The optics of a handheld meter hang on the back of its circuit board and need one carrier. In mm: x from the centre line, y from the meter's lower end, h from the board's back.
- Hold a coupler 3 x 35, a splitter 5.5 x 34 and four splice sleeves 2 x 20 (diameter x length). They must not slide onto their fibres.
- Store about 0.45 m of slack for each spliced lead, bent no tighter than 25 radius.
- Clamp three photodiodes, 5.5 in diameter, lying on the board at x -12.5, 9.5 and 18, y 45 to 57.
- Fixing: 2.2 screws through the board at (±30.5, 38) and (±23.6, 149).
- Clear two plugs, 9.0 wide and 7.3 high, at x ±14.5, h 11.8, above y 123.
- Clear a shield on the board, 5.2 high, x ±26.5, y 23 to 45; the cell connector with its plug, 8 x 5 and 8.6 high, at (2, 89.5); and a post 3 in diameter, which runs from the cell bay to the board at (0, 68).
- Room: 37 each side of centre; a cell bay, x ±24.4, y 36 to 97, begins at h 11.9.
- It must survive a 1 m fall. 20,000 a year.

Slack fibre springs outwards, so a rim can store it. The tray is a racetrack 73.4 mm wide; one turn along its rim is about 306 mm, and a turn and a half holds 0.46 m. Ten tabs keep the coil down. Inside it stand two guides, each a half circle of 25 mm radius about the centre of the tray's end, which runs on 1 mm straight at both ends, so a loop pulled tight over a guide bends no tighter than 25 mm. Two wider arcs of 29.4 mm radius, set off to either side, would meet in a point on the centre line, where a fibre turns by 20°, and would end short of a half turn; over such corners it bends more sharply than 25 mm. The guides don't make it safe to pull the slack, though: the photodiodes' fibres, which come in between the guides, would bend more sharply over a guide's end, and a loop drawn tight catches on the ends of the splitter, which lies outside the guides, so the slack must be laid loose against the rim and never pulled tight.

Its floor stands 5.5 mm off the board, level with the photodiodes, and saddles on its back keep them in place. The bare floor would just touch a 5.5 mm diode, with no squeeze, so each saddle has a pad 0.2 mm high under its diode. Screwed down, the floor bows by about as much and clamps the diodes against the board. The guides end 0.4 mm short of the cell bay, so the bow doesn't bring them against it. A window in the floor lets the connector, the post and the photodiodes' fibres through. The rim ends at h 11.5, clear of the cell bay, and is cut away for the plugs. The splitter reaches h 12.5, but lies beside the bay, 1.3 mm clear of it.

Each tube has two clips and lies between end stops with 0.5 mm of play at each end. Clips alone won't hold the coupler and the splitter in a fall, so these are also bedded in silicone.

It is moulded in ABS. Windows under tabs and clips let the tool form them with a straight pull.

The model, in CadQuery:

```python
"""Fibre tray. x and y are the brief's; z rises toward the board, whose back lies at z = 11.8, so z = 11.8 - h."""

import cadquery as cq
from math import radians, tan

WALL = 2
RIB = 1.2
RIB_DRAFT = 0.6
SIDE = [(34.6, 10), (40.2, 96), (39.5, 163)]  # arc of each side of the meter's case, bottom to top
TOP = SIDE[2][1]
PLAY = 0.1
POST_D = 4.8
CLEAR = 2.4
BOARD_T = 1.6
BOARD_FRONT = 13.4
BOARD_BACK = BOARD_FRONT - BOARD_T
TRAY_SCREWS = [(s * x, y) for x, y in ((30.5, 38), (23.6, 149)) for s in (-1, 1)]
DIODES, DIODE_Y = {1550: -12.5, 1490: 9.5, 1310: 18}, 42
DIODE_D = 5.5
DIODE_L = 12
DIODE_LEAD = 3
DIODE_SADDLE = 2
DIODE_PAD = 0.2  # squeezes each photodiode against the board
PORTS = (-14.5, 14.5)
SC_MOUTH = (9.2, 7.5)
GAP = 0.3
RUN = 0.15
TRAY_ENDS, TRAY_R, TRAY_T, TRAY_TOP, TRAY_WINDOW, TRAY_EAR = (67, 110), 36.7, 1.2, 0.3, (44, 60, 120), 3.2  # y of the centres of its ends
TRAY_Y, TRAY_Z = sum(TRAY_ENDS) / 2, BOARD_BACK - DIODE_D
BED = TRAY_Z - TRAY_T
TAB, TAB_ANGLES, CLIP_W, CLIP_LIP, CLIP_PITCH = (4, 4, 1), (0, 40, 90, 140, 180), 1.4, 0.15, 16
STOP_L, END_PLAY, CLIP_ROOT, SHUT_OFF = 3.5, 0.5, 1.7, 3  # a tube's end stop and the room before it; width and lean of its clips, where the mould shuts off
SPLICES, SLEEVE = ("tap", 1550, 1490, 1310), (2, 20)
TUBES = {"coupler": (-33.8, 3, 35), "splitter": (-28.5, 5.5, 34), **{name: (25.2 + 3 * i, *SLEEVE) for i, name in enumerate(SPLICES)}}  # x, diameter, length
TUBE_Z = {name: BED - GAP - d / 2 for name, (_, d, _) in TUBES.items()}
GUIDE_R = 25  # the tightest bend that the brief allows


def posts(places, d, z0, z1, draft=1):
    """Round posts of diameter d at z0, drafted toward z1."""
    return cq.Workplane(origin=(0, 0, z0)).pushPoints(places).circle(d / 2).extrude(z1 - z0, taper=draft)


def panel(x, width, y0, y1, z, depth):
    """A rectangular block from height z down, widening by its draft."""
    grow = 2 * depth * tan(radians(RIB_DRAFT))
    return (
        cq.Workplane(origin=(x, (y0 + y1) / 2, z - depth))
        .rect(width + grow, y1 - y0 + grow)
        .extrude(depth, taper=RIB_DRAFT)
    )


def racetrack(r, z0, z1, x=0, ends=TRAY_ENDS, draft=RIB_DRAFT):
    """An upright slot of radius r at z0, drafted toward z1."""
    length = ends[1] - ends[0]
    r1 = r - abs(z1 - z0) * tan(radians(draft))
    return (
        cq.Workplane(origin=(x, sum(ends) / 2, z0))
        .slot2D(length + 2 * r, 2 * r, 90)
        .workplane(offset=z1 - z0)
        .slot2D(length + 2 * r1, 2 * r1, 90)
        .loft(ruled=True)
    )


def tab_blocks(width, length, r, z0, z1, draft=0):
    """A block at each tab, centred r from the centre of the tray's end."""
    places = [
        cq.Location((0, y, 0)) * cq.Location((0, 0, 0), (0, 0, 1), way * a) * cq.Location((r, 0, 0))
        for y, way in zip(TRAY_ENDS, (-1, 1))
        for a in TAB_ANGLES
    ]
    return cq.Workplane(origin=(0, 0, z0)).pushPoints(places).rect(width, length).extrude(z1 - z0, taper=draft)


def tabs():
    r = TRAY_R - RIB + PLAY / 2 - TAB[0] / 2
    return tab_blocks(TAB[0], TAB[1], r, TRAY_TOP, TRAY_TOP + TAB[2])


def under_tabs(grow):
    """The room between the tray's back and each tab that holds the coil down."""
    z = TRAY_TOP + TAB[2]
    lean = 2 * (TRAY_Z - z) * tan(radians(RIB_DRAFT))
    r = TRAY_R - RIB + PLAY / 2 - (TAB[0] + grow) / 2
    return tab_blocks(TAB[0] + grow + lean, TAB[1] + 2 * grow + lean, r, TRAY_Z, z, RIB_DRAFT)


def under_clips():
    """A window in the tray's floor under each clip frees its jaws to bend; the mould's pin forms their lips through it."""
    windows = cq.Workplane()
    for name, (x, d, _) in TUBES.items():
        height = TRAY_Z - TUBE_Z[name]
        width = d + PLAY / 2
        length = CLIP_ROOT + 2 * (TUBE_Z[name] - BED) * tan(radians(SHUT_OFF))
        dx, dy = height * tan(radians(RIB_DRAFT)), height * tan(radians(SHUT_OFF))
        for y in (TRAY_Y - CLIP_PITCH / 2, TRAY_Y + CLIP_PITCH / 2):
            windows = windows.union(
                cq.Workplane("XZ", origin=(x, y, TUBE_Z[name])).wedge(
                    width, height, length, -dx, -dy, width + dx, length + dy, centered=(True, False, True)
                )
            )
    return windows


def make_fibre_tray():
    """Screwed on the board's back, so that the fibres stay with the board when the meter is opened.
    The slack of the splices springs out against the rim, under its tabs; two guides stand inside the coil, each a half circle of GUIDE_R."""
    tray = racetrack(TRAY_R, TRAY_Z, TRAY_TOP)
    for x, y in TRAY_SCREWS:  # ears
        ends = (y, y + 16) if y < TRAY_Y else (y - 16, y)
        tray = tray.union(racetrack(POST_D / 2, TRAY_Z, TRAY_Z - TRAY_EAR, x, ends))
    tray = tray.union(posts(TRAY_SCREWS, POST_D, TRAY_Z, BOARD_BACK))
    tray = tray.cut(posts(TRAY_SCREWS, CLEAR + 2 * PLAY, TRAY_Z - TRAY_EAR, BOARD_BACK, RIB_DRAFT))
    tray = tray.cut(racetrack(TRAY_R - RIB, TRAY_TOP, BED))
    tray = tray.union(tabs())

    # guides: they run on 1 mm straight past the half circle, so that a loop leaves them without a corner
    guides = racetrack(GUIDE_R, BED, TRAY_TOP)
    hollow = racetrack(GUIDE_R - RIB, BED, TRAY_TOP, draft=-RIB_DRAFT)
    guides = guides.cut(hollow).cut(panel(0, 2 * TRAY_R, TRAY_ENDS[0] + 1, TRAY_ENDS[1] - 1, BED, BED - TRAY_TOP))
    tray = tray.union(guides)

    width, y0, y1 = TRAY_WINDOW
    window = cq.Workplane(origin=(0, (y0 + y1) / 2, BED)).rect(width, y1 - y0).extrude(TRAY_T).edges("|Z").fillet(8)
    tray = tray.cut(window)
    for x in PORTS:  # the inner plugs bridge the coil
        tray = tray.cut(panel(x, SC_MOUTH[0] + 2 * GAP, TRAY_ENDS[1], TOP, SC_MOUTH[1] / 2 + RUN, SC_MOUTH[1]))

    # two clips for each tube, and at each end a saddle with a stop, which the fibres pass over
    clips, stops = cq.Workplane(), cq.Workplane()
    for name, (x, d, length) in TUBES.items():
        clips = clips.union(
            cq.Workplane(origin=(x, TRAY_Y, BED))
            .rarray(1, CLIP_PITCH, 1, 2)
            .rect(d + 2 * RIB, CLIP_ROOT)
            .extrude(TUBE_Z[name] - 0.4 * d - BED, taper=SHUT_OFF)
        )
        tube = (
            cq.Workplane("XZ", origin=(x, TRAY_Y, TUBE_Z[name]))
            .circle((d + PLAY / 2) / 2)
            .extrude(length / 2 + END_PLAY, both=True)
        )
        stops = stops.union(
            cq.Workplane(origin=(x, TRAY_Y, BED))
            .rarray(1, length + 2 * END_PLAY, 1, 2)
            .rect(0.6 * d, STOP_L)
            .extrude(TUBE_Z[name] + 0.2 * d - BED, taper=RIB_DRAFT)
            .cut(tube)
        )
    for name, (x, d, length) in TUBES.items():
        # round below the tube's axis, open to the window above it
        r, height = (d + PLAY / 2) / 2, TRAY_Z - TUBE_Z[name]
        lean = height * tan(radians(RIB_DRAFT))
        clips = clips.cut(
            cq.Workplane("XZ", origin=(x, TRAY_Y, TUBE_Z[name]))
            .moveTo(r, 0)
            .lineTo(r + lean, height)
            .lineTo(-r - lean, height)
            .lineTo(-r, 0)
            .threePointArc((0, -r), (r, 0))
            .close()
            .extrude(length / 2, both=True)
        )
        clips = clips.cut(
            cq.Workplane(origin=(x, TRAY_Y, TUBE_Z[name] - d / 2)).box(d - 2 * CLIP_LIP, length, d)
        )
    tray = tray.union(stops).cut(under_clips()).union(clips)
    tray = tray.cut(under_tabs(GAP))

    y = DIODE_Y + DIODE_LEAD + DIODE_L / 2
    for x in DIODES.values():
        saddle = cq.Workplane(origin=(x, y, TRAY_Z)).box(
            DIODE_D + 2 * WALL, CLIP_W, DIODE_SADDLE, centered=(True, True, False)
        )
        diode = (
            cq.Workplane("XZ", origin=(x, y, BOARD_BACK - DIODE_D / 2 - PLAY / 4))
            .circle((DIODE_D + PLAY / 2) / 2)
            .extrude(DIODE_L / 2, both=True)
        )
        pad = cq.Workplane(origin=(x, y, TRAY_Z)).box(DIODE_D / 2, CLIP_W, DIODE_PAD, centered=(True, True, False))
        tray = tray.union(saddle.cut(diode).union(pad))
    return tray


result = make_fibre_tray()
```
